- Middle support of a steel stand that carries two robot arms. It props the stand's shelf against the cell frame.
- Datum: frame surface z 0, stand centre x 0, y 0; the front is −y.
- The shelf's underside is at z 110. A 40 mm vent hole in the shelf, at x 0, y −55, marks the support's centre.
- On top of the shelf an upright plate, which carries the arms, stands across the front from y −155 to −165.
- Legs on both sides, with their soles, leave the space between x −120 and x 120.
- Load: up to 11 kN down, mostly through that front plate, when both arms stretch forward and brake.
- Indoors, with weld spatter.
- 250 a year.

The load comes down at the front plate, so metal should stand right below it. A round pipe centred on the vent does that if its radius is 110 mm: its front then lies at y −165, level with the plate's front face. That calls for an outside diameter of 220 mm, which isn't stocked. The pipe is the stock size next to it, 219.1 × 8 mm: its front lies 0.45 mm behind the plate's front face, and 10.45 mm is left to each leg's sole.

With an 8 mm wall, the front of the pipe covers 8 of the plate's 10 mm. The ring has 5,310 mm² of section. Even with all 11 kN on its front edge it sees about 6 MPa, so strength isn't the limit.

S235 pipe welds readily to the shelf. It is sawn square and needs no other work before welding.

The pipe is sawn at 111 mm, though the shelf's underside is at 110 mm. A length of 110 mm leaves nothing for errors of saw and weld: if the foot ends a few tenths of a millimetre above the soles' undersides, the pipe carries nothing until the shelf has sagged that far. The program draws the pipe as sawn, with the extra 1 mm below z 0. After welding, mill the foot level with the soles' undersides.

CAD program (build123d, mm):

```python
"""Riser column. The origin is on the pipe's axis, at x 0, y -55 of the stand; z 0 is the frame's surface."""

from build123d import *

SHELF_Z = 110
COLUMN_D = 219.1  # stock pipe, 219.1 x 8
COLUMN_WALL = 8
FOOT_STOCK = 1  # milled off after welding, level with the soles' undersides


def turn(profile, plane=Plane.XY, mode=Mode.ADD, rounds=()):
    """Revolves a closed (radius, z) profile about the plane's normal. rounds: (corner's index, radius)."""
    with BuildSketch(Plane(plane.origin, plane.x_dir, -plane.y_dir)) as half:
        Polygon(*profile, align=None)
        for k, radius in rounds:
            fillet(half.vertices().sort_by_distance((*profile[k], 0))[0], radius)
    revolve(half.sketch, Axis(plane.origin, plane.z_dir), mode=mode)


def rod(d, z0, z1, plane=Plane.XY, mode=Mode.ADD, bore=0):
    turn([(bore / 2, z0), (d / 2, z0), (d / 2, z1), (bore / 2, z1)], plane, mode)


with BuildPart() as column:
    rod(COLUMN_D, -FOOT_STOCK, SHELF_Z, bore=COLUMN_D - 2 * COLUMN_WALL)

result = column.part
```
